Forty thousand of these a year go into suction pool cleaners, one in each. The part lies loose in a wedge-shaped chamber and rocks between roof and floor, shutting one of two water ports each time, about ten closures a second. From the chamber's pivot axis: the recess at its tip has a radius of 7 and is 50.4 wide, with corners rounded by 1. From there the sides open to a width of about 52 at the back. Roof and floor are flat, at 22° to the middle. Each has an oval port from 6 to 66 behind the axis, up to 27 wide, with ledges beside it. A curved wall closes the chamber at radius 83.7. Suction through a shut port reaches 0.3 bar, and each closure stops 0.25 kg of water at about 2 m/s. The water is chlorinated and carries sand.

Ten blows a second, with sand between the faces, ask for something tough and elastic: TPU, injection-moulded.

The nose has a radius of 6.75 mm and turns in the recess with 0.25 mm of play. The faces lie at 12.5° to the middle, which gives about 9.7° of swing to either seat. The body is 49.6 mm wide at the nose and ends 81.8 mm behind the axis, 1.9 mm short of the wall. At 45°, the side edges are chamfered to clear the chamber's rounded corners.

Solid, the back end would be 48 mm thick and would sink and cool slowly. So I hollow it from both faces and leave 4.5 mm cheeks, a 4 mm web in the middle and an end that is 6.3 mm thick at mid-height, 3.5 mm under its dimples and 2.2 mm at the faces, where its curve falls away. The cheeks close on the ledges beside the port. The web spans 39 mm; taken as flat, it sees 0.03 × 39² / 12 × 6 / 4² = 1.4 MPa at 0.3 bar. Its waves run from cheek to cheek and stiffen it further. The blow pulls harder: the stopped water can draw the port down to a vacuum, 1.2 bar under the pool's pressure at 2 m depth, and the flat web then sees 0.12 × 39² / 12 × 6 / 4² = 5.7 MPa. TPU breaks above 30 MPa, so the web stands a single blow; whether it stands 36,000 an hour, an endurance run in sandy water must show.

The model, in build123d:

```python
"""Flapper. The hammer: two cheeks, a corrugated web and a curved end. The origin is the middle of its nose."""

import math
from build123d import *

DRAFT = 1
PLAY = 0.25  # between moulded pieces that move
RECESS_R = 7
FLAPPER_R, FLAPPER_ANGLE, FLAPPER_W, CHEEK_TAPER, RIDGE, RIDGE_L = 81.8, 12.5, 49.6, 0.8, 1.2, 6
CHEEK_T, CHEEK_CHAMFER, END_T, WEB_T, WAVE_PITCH, WAVE = 4.5, 1.5, 6.3, 4, 18, 3
DIMPLE_D, DIMPLE_DEPTH, DIMPLE_PITCH, DIMPLE_ANGLE = 9, 1.8, 14, 8


def sin(angle):
    return math.sin(math.radians(angle))


def cos(angle):
    return math.cos(math.radians(angle))


def tan(angle):
    return math.tan(math.radians(angle))


FLAPPER_NOSE_R = RECESS_R - PLAY


def outline(corners, plane=Plane.XZ):
    """A flat face through corners (a, b) or (a, b, radius)."""
    with BuildSketch() as sketch:
        Polygon(*[corner[:2] for corner in corners], align=None)
        for a, b, radius in (corner for corner in corners if len(corner) == 3):
            fillet(sketch.vertices().sort_by_distance((a, b, 0))[0], radius)
    face = sketch.face()
    return plane * (face if face.normal_at().Z > 0 else -face)


def drafted(face, depth, draft=DRAFT, both=True):
    """A prism that narrows away from its face, which lies in a mould's parting."""
    parting = Plane(face)
    with BuildPart() as body:
        extrude(parting.to_local_coords(face), depth, taper=draft)
        mirror(about=Plane.XY)
        if not both:
            split(bisect_by=Plane.XY)
    return parting.from_local_coords(body.part)


def wedge(nose, angle, length):
    """A wedge's side: a round nose about the origin, and two flanks that open toward -x."""
    tip, back = (nose * sin(angle), nose * cos(angle)), nose / cos(angle) + length * tan(angle)
    with BuildSketch(Plane.XZ) as side:
        with BuildLine():
            Polyline(tip, (-length, back), (-length, -back), (tip[0], -tip[1]))
            ThreePointArc((tip[0], -tip[1]), (nose, 0), tip)
        make_face()
    return side.sketch.face()


def dimples():
    """Where each dimple lies on the flapper's curved end, with z pointing out of it."""
    return [Rot(0, tilt, 0) * Pos(-FLAPPER_R, y, 0) * Rot(0, -90, 0) for tilt in (-DIMPLE_ANGLE, DIMPLE_ANGLE) for y in (-DIMPLE_PITCH, 0, DIMPLE_PITCH)]


nose, cheek, far = FLAPPER_W / 2, FLAPPER_W / 2 - CHEEK_TAPER, -FLAPPER_R - 2
side = [(RECESS_R + 1, nose), (-FLAPPER_R + 2 * RIDGE_L, cheek, RIDGE_L), (-FLAPPER_R + RIDGE_L, cheek + RIDGE), (far, cheek)]
waves = [(-k * WAVE_PITCH / 2, WAVE / 2 * (-1) ** k) for k in range(math.ceil(2 * FLAPPER_R / WAVE_PITCH))]
with BuildPart() as pockets:
    with BuildSketch():
        Rectangle(FLAPPER_R, 2 * (cheek - CHEEK_T), align=(Align.MAX, Align.CENTER))
    extrude(amount=FLAPPER_R / 3, both=True)
    with BuildSketch(Plane.XZ):
        back = END_T - FLAPPER_R
        Polygon((-0.5, 0), (0, FLAPPER_R / 3), (back - 0.5, FLAPPER_R / 3), (back, 0), (back - 0.5, -FLAPPER_R / 3), (0, -FLAPPER_R / 3), align=None)
    extrude(amount=nose, both=True, mode=Mode.INTERSECT)
    with BuildSketch(Plane.YZ):
        inner, wider = cheek - CHEEK_T - 0.5, cheek - CHEEK_T
        Polygon((inner, 0), (wider, FLAPPER_R / 3), (-wider, FLAPPER_R / 3), (-inner, 0), (-wider, -FLAPPER_R / 3), (wider, -FLAPPER_R / 3), align=None)
    extrude(amount=FLAPPER_R, both=True, mode=Mode.INTERSECT)
    extrude(outline([*((u, v + WEB_T / 2) for u, v in waves), *((u, v - WEB_T / 2) for u, v in reversed(waves))]), nose, both=True, mode=Mode.SUBTRACT)
with BuildPart() as flapper:
    extrude(wedge(FLAPPER_NOSE_R, FLAPPER_ANGLE, FLAPPER_R), FLAPPER_W, both=True)
    Cylinder(FLAPPER_R, 2 * FLAPPER_W + 2, rotation=(90, 0, 0), mode=Mode.INTERSECT)
    add(drafted(outline([*side, *((u, -y, *rest) for u, y, *rest in reversed(side))], Plane.XY), FLAPPER_R / 3), mode=Mode.INTERSECT)
    add(drafted(wedge(FLAPPER_NOSE_R + nose - CHEEK_CHAMFER, FLAPPER_ANGLE, 2 * FLAPPER_R), nose + RIDGE, 45), mode=Mode.INTERSECT)  # the cheeks' chamfers clear the chamber's round corners
    add(pockets.part, mode=Mode.SUBTRACT)
    ball = (DIMPLE_D**2 / 4 + DIMPLE_DEPTH**2) / (2 * DIMPLE_DEPTH)
    with Locations(*[place * Pos(0, 0, ball - DIMPLE_DEPTH) * Rot(0, 0, 30) for place in dimples()]):
        Sphere(ball, mode=Mode.SUBTRACT)

result = flapper.part
```
